Before dust and chaff reach the rubber lip of our bearing, something that turns with the shaft should throw them off. That's this part, one on each side of the bearing, so 200,000 a year.

All positions are from the ball plane, outward. The turning inner ring has a hub 33.8 mm across, starting at a shoulder at 7.3 mm where it steps up to 34.6 mm. The lip rubs on that larger land and must never meet your part. The fixed outer ring has a 46.6 mm mouth and ends at 8.5 mm. Within it a fixed seal plate lies at 6.7 mm and rises at its rim to 7.4 mm, 47 mm across. On one side, screw holes in the hub begin at 11.8 mm.

It turns at 500 rpm outdoors, in rain, and has to stay put on the hub without further parts.

A thin turning ring with no load but its own grip is a pressing: DC01, 0.4 mm thick, blanked, drawn, sized at the collar and zinc plated against rain.

Its section is a trough, open towards the bearing and 2.3 mm deep. The inner wall is a collar of 33.7 mm bore, 0.1 mm tight on the hub over a straight length of 1.5 mm. It is pressed on until it butts on the shoulder at 7.3 mm, so its position needs no gauge. The collar is 34.5 mm across outside and stretches to about 34.6 mm on the hub, level with the land, so no edge stands up towards the lip.

The outer wall is a rim 45.6 mm across. It reaches 1.2 mm into the outer ring's mouth with 0.5 mm of gap all round, which makes a narrow, bent way in for dirt.

The outer face ends at 9.6 mm, 2.2 mm short of the screw holes. Radii of 0.8 mm at the collar and 1.8 mm at the rim let the strip draw.

The part in OpenSCAD (millimetres):

```openscad
// Flinger.

$fn = 180;

HUB_D = 33.8;
FLINGER_D = 45.6;
FLINGER_COLLAR_R = 0.8;
FLINGER_RIM_R = 1.8;
FLINGER_T = 0.4;
FLINGER_DEPTH = 2.3;
FLINGER_TIGHT = 0.1;  // the collar is sized to a band of 0.05

eps = 0.01;

// Points of a clockwise quarter circle that starts at the angle from.
function quarter(centre, r, from) =
    [for (a = [0 : 360 / $fn : 90]) centre + r * [cos(from - a), sin(from - a)]];

// The flinger's section, in by offset from its outside; the outer face lies on y = 0.
module trough(offset, depth) {
    inside = (HUB_D - FLINGER_TIGHT) / 2 + offset;
    outside = FLINGER_D / 2 - offset;
    collar_r = FLINGER_COLLAR_R - offset;
    rim_r = FLINGER_RIM_R - offset;
    polygon(concat(
        [[inside, -depth]],
        quarter([inside + collar_r, -offset - collar_r], collar_r, 180),
        quarter([outside - rim_r, -offset - rim_r], rim_r, 90),
        [[outside, -depth]]
    ));
}

rotate_extrude()
    difference() {
        trough(0, FLINGER_DEPTH);
        trough(FLINGER_T, FLINGER_DEPTH + eps);
    }
```
